Wings and tail of a field aircraft slide onto tubes and must then lock by themselves and free at the press of a thumb. The sprung part between the two is yours.

It's screwed to the removable module and catches a fixed tooth. x runs from the tooth's square back towards the module; depth is measured below the outer skin. The tooth is 7 wide and 2.6 long, and spans depths 6.7 to 7.9, with a ramp on the module's side. It stands in a window 12 wide, open from depth 7.1 to 8.9; behind it there is 5 mm of room. On the module a boss ends at x 13.5 and takes a 2.2 mm screw, along x, at depth 12; two cheeks beside it, 8.0 to 8.2 apart, keep the part from turning. A release button pushes inwards at x 6 and needs a hole for its 1.9 mm peg.

If the aircraft is lifted by one wing, a single latch may carry 80 N. Mud and rain; 16,000 a year.

A barbed hook would tend to ride off its tooth under load. I use an eye that drops over the tooth instead: the pull then runs straight along the leg, and the tooth's square face doesn't push it off.

It is blanked from 0.4 mm stainless 301 spring strip and bent once on a multi-slide. The foot is screwed to the boss, and the leg runs at depth 7.1. The eye is 7.6 x 3.2 mm, 0.3 mm clear of the tooth all round, in a head 11 mm wide. The bar behind the tooth is 2 mm long; as a beam across the eye it sees about 285 MPa at 80 N.

The foot sees more. The leg pulls 2.6 mm above the edge of the screw's 4.2 mm head, and 80 x 2.6 / 0.21 = 990 MPa. Full hard strip may yield at 965 MPa, so the strip must be true spring temper, with a tensile strength of 1,500 MPa or more. The foot and the bend also give under this pull: I estimate that the bar drops by 0.5 mm, friction left out, of the 0.8 mm that frees it. It still holds, but by 0.3 mm only, so the hook is to be pulled at 80 N in a test as well.

To free it, the bar must drop 0.8 mm. The leg and the bend, with its 1.6 mm inner radius, give together. I estimate 14 N at the button, to be tested, and 14 x 7.3 / 0.21 = 490 MPa at the foot. Pressed to the window's edge, 1.4 mm down, it sees about 850 MPa, which spring temper stands. The leg is 8 mm wide there. Outer corners are rounded by 0.5 mm and the eye's by 0.3 mm, and the blanks are tumbled.

The part in build123d (millimetres):

```python
"""Latch hook: a foot, and a springy leg whose eye drops over the tooth, so that a pull runs along the leg. x starts at the tooth's square; z points outwards, and the outer skin lies at z = 2.5."""

import math
from build123d import *

DRAFT = 1.0
HOOK_REACH, HOOK_WIDE, HOOK_THICK, HOOK_BEND, HOOK_LEG, HOOK_FOOT, HOOK_SCREW, HOOK_BAR, HOOK_BUTTON = 13.5, 8, 0.4, 1.6, 4.6, 13, 9.5, 2, 6
TOOTH_LONG = 2.6
TOOTH_WIDE = 7
HOOK_HEAD = 11
HOOK_NECK = 4.2
HOOK_PLAY = 0.3
CLEAR = 2.4
HOOK_CORNER = 0.5
BUTTON_PEG = 2


def lean(depth, angle=DRAFT):
    return abs(depth) * math.tan(math.radians(angle))


def oblong(u0, u1, v0, v1, radius=0):
    return [(u0, v0, radius), (u1, v0, radius), (u1, v1, radius), (u0, v1, radius)]


def outline(corners, inset=0.0):
    """A closed wire through corners (u, v, radius), listed anticlockwise, drawn in by inset."""
    points, bends = [Vector(u, v) for u, v, _ in corners], []
    for before, point, after, (_, _, radius) in zip([points[-1], *points], points, [*points[1:], points[0]], corners):
        come, go = (point - before).normalized(), (after - point).normalized()
        turn = math.atan2(come.cross(go).Z, come.dot(go))
        inward = Vector(-come.Y - go.Y, come.X + go.X).normalized()
        point += inward * (inset / math.cos(turn / 2))
        radius = max(radius - math.copysign(1, turn) * inset, 0.2) if radius else 0
        back, rise = radius * abs(math.tan(turn / 2)), math.copysign(radius * (1 / math.cos(turn / 2) - 1), turn)
        bends.append((point - come * back, point + inward * rise, point + go * back, radius))
    edges = []
    for (start, middle, end, radius), following in zip(bends, [*bends[1:], bends[0]]):
        if radius:
            edges.append(Edge.make_three_point_arc(start, middle, end))
        edges.append(Edge.make_line(end, following[0]))
    return Wire(edges)


def drafted(plane, corners, depth, draft=DRAFT, inset=0.0):
    """A prism that stands on a plane and narrows by its draft."""
    if not draft:
        return Solid.extrude(plane * Face(outline(corners, inset)), plane.z_dir * depth)
    return Solid.make_loft([plane * outline(corners, inset), plane.offset(depth) * outline(corners, inset + math.copysign(lean(depth, draft), draft))], ruled=True)


def pin(start, way, diameter, length, draft=0.0):
    plane = Plane(Vector(start), z_dir=Vector(way))
    if draft:
        return Solid.make_cone(diameter / 2, diameter / 2 - lean(length, draft), length, plane)
    return Solid.make_cylinder(diameter / 2, length, plane)


def level(z):
    return Plane.XY.offset(z)


X = Vector(1, 0, 0)
Z = Vector(0, 0, 1)


def hook_eye():
    return oblong(-HOOK_PLAY, TOOTH_LONG + HOOK_PLAY, -TOOTH_WIDE / 2 - HOOK_PLAY, TOOTH_WIDE / 2 + HOOK_PLAY, HOOK_PLAY)


def hook_outline(heel):
    """A wide head round the eye, on a narrower leg."""
    head, leg = HOOK_HEAD / 2, HOOK_WIDE / 2
    side = [(-HOOK_PLAY - HOOK_BAR, head), (HOOK_NECK, head), (HOOK_NECK + head - leg, leg), (heel, leg)]
    return [(x, way * y, HOOK_CORNER) for way in (-1, 1) for x, y in side[::-way]]


t, tip = HOOK_THICK, -HOOK_PLAY - HOOK_BAR
with BuildPart() as hook:
    with BuildSketch(Plane.XZ):
        with BuildLine():
            for inset in (0, t):
                FilletPolyline((tip, -HOOK_LEG - inset), (HOOK_REACH - inset, -HOOK_LEG - inset), (HOOK_REACH - inset, -HOOK_FOOT), radius=HOOK_BEND + t - inset)
            Line((tip, -HOOK_LEG), (tip, -HOOK_LEG - t))
            Line((HOOK_REACH - t, -HOOK_FOOT), (HOOK_REACH, -HOOK_FOOT))
        make_face()
    extrude(amount=HOOK_HEAD, both=True)
    add(drafted(level(0), hook_outline(HOOK_REACH + 2), -HOOK_FOOT - 1, 0), mode=Mode.INTERSECT)
    fillet(hook.edges().filter_by(Axis.X).group_by(Axis.Z)[0], HOOK_CORNER)
    add([pin((HOOK_REACH - 1, 0, -HOOK_SCREW), X, CLEAR, 2), pin((HOOK_BUTTON, 0, -HOOK_LEG - 1), Z, BUTTON_PEG, 2), drafted(level(-HOOK_LEG - 1), hook_eye(), 2, 0)], mode=Mode.SUBTRACT)

result = hook.part
```
